The air cylinder on top of a dispensing valve needs an upper closure. It backs the spring that shuts the valve and holds the screw that limits the piston's stroke.

Datum: the cylinder's upper end face. The cylinder is 20 mm across outside, threaded M18x1 inside to 8.5 mm deep. The spring is 12 mm across, of 1.4 mm wire, 62 mm long when free and 41 mm when fitted, with a rate of 2.3 N/mm, and its upper end belongs 7 mm down. The M5 stroke screw is central, with its tip about 10 mm down; users turn it by hand and lock it with a round nut 19 mm across, on top of your part.

At full stroke the air pushes with 114 N, shared by spring and screw. The closure comes off for new piston seals, in a workshop where alcohol is used. It must not stand out beyond the cylinder. 100 a year.

The part is round with two threads on one axis, so I turn it from 303 bar. Both threads come from the same chucking, which keeps the stroke screw square to the piston. 303 cuts cleanly and is good enough here, since no product touches it.

The threaded spigot is 7 mm long. Its end face is the spring's seat at the required depth, and it stops 1.5 mm short of the thread's end, so the cap seats on its shoulder. An undercut below the shoulder lets it close fully.

The head is 20 mm across, flush with the cylinder, and 9 mm high. With the spigot that gives the M5 screw 16 mm of thread, which steadies it; 114 N is a small load for it.

Two holes in the top, 2.5 mm across and 13 mm apart, take a pin spanner. The lock nut covers them until it is backed off.

The spring is fitted 21 mm shorter than its free length, and the spigot leaves its thread after 7 mm. The spring then still pushes with 14 x 2.3 = 32 N, and the cap flies off unless it is held. The service instructions must say: shut off and vent the air first, let the pressure off the product too, since without the spring nothing holds the valve shut, and press the cap down by hand through its last turns.

The model, in FreeCAD:

```python
"""Cylinder cap."""

import math

import FreeCAD as App
import Part
from FreeCAD import Vector

VALVE_D = 20
CAP_H = 9
PIN_KEY_D, PIN_KEY_DEPTH = 2.5, 2.5  # holes for a tommy bar or a pin spanner
CAP_SPIGOT = 7
HSS_POINT = 118


def tan(degrees):
    return math.tan(math.radians(degrees))


def turned(profile):
    """A closed profile of (diameter, z) points, revolved about Z."""
    points = [Vector(d / 2, 0, z) for d, z in profile]
    face = Part.Face(Part.makePolygon(points + points[:1]))
    return face.revolve(Vector(0, 0, 0), Vector(0, 0, 1), 360)


def pointed(d, z, angle):
    """The end of a drilled hole whose full diameter stops at z."""
    return [(d, z), (0, z - d / 2 / tan(angle / 2))]


def pin_key_holes(at):
    hole = turned([(0, 0), (PIN_KEY_D, 0), *pointed(PIN_KEY_D, -PIN_KEY_DEPTH, HSS_POINT)])
    return [hole.translated(point) for point in at]


CYLINDER_CAP = [(5, -CAP_SPIGOT), (16.8, -CAP_SPIGOT), (18, 0.6 - CAP_SPIGOT), (18, -2), (16.6, -2), (16.6, 0), (VALVE_D, 0), (VALVE_D, CAP_H - 0.5), (VALVE_D - 1, CAP_H), (5, CAP_H)]


def make_cylinder_cap():
    cap = turned(CYLINDER_CAP)
    return cap.cut(pin_key_holes([Vector(x, 0, CAP_H) for x in (-6.5, 6.5)]))


result = make_cylinder_cap()
Part.show(result)
```
